A worm shaft runs between two small ball bearings in an aluminium bracket. End play in those bearings shows up as shake in a camera's picture, so a fitter must be able to take it out, and take it out again after wear.

This part presses on the outer ring of one bearing, size 6 × 19 × 6 mm. The ring's side face reaches from about 14.8 to 18.4 mm in diameter, where a chamfer of 0.3 mm begins; the seal, set back by 0.3 mm, and the inner ring, about 10 mm across, must stay free. The bracket's bore is threaded M20 × 1 over the last 5 mm outside the bearing and 0.5 mm further in, and nothing may stand out beyond its end. Only that end is open to a tool.

The worm pushes along its axis with up to 450 N, in both directions. The setting is secured with threadlocker. There are two such brackets in each robot: 200 a year.

A threaded ring fills the 5 mm exactly and ends flush with the bracket. With a pitch of 1 mm, a tenth of a turn moves it by 0.1 mm, fine enough to feel the play go.

The tool has to work from the end, so the ring has a hexagon socket right through, 12 across flats. Its corners reach 13.9 mm, still inside the bearing's outer ring, and its flats stay outside the inner ring, which is about 10 mm across. The seal between them is set back, so the adjuster touches only the outer ring.

Chamfers of 0.7 help the thread start and leave a pressing face out to 18.6 mm. The outer ring's own face ends at 18.4 mm, so the two meet on about 93 mm², or 5 MPa under 450 N.

I turn it from 303 stainless bar, which won't rust, and broach the socket.

The model, in CadQuery:

```python
"""Worm adjuster. A threaded ring with a hexagon socket: it takes the end play out of the worm's bearings."""

import math
import cadquery as cq

ADJUSTER_D = 20
ADJUSTER_L = 5
CHAMFER = 0.7
HEXAGON = 12  # across flats

result = (
    cq.Workplane("XY")
    .circle(ADJUSTER_D / 2)
    .extrude(ADJUSTER_L)
    .faces("|Z")
    .edges()
    .chamfer(CHAMFER)
    .cut(
        cq.Workplane("XY")
        .polygon(6, HEXAGON / math.cos(math.pi / 6))
        .extrude(ADJUSTER_L)
    )
)
```
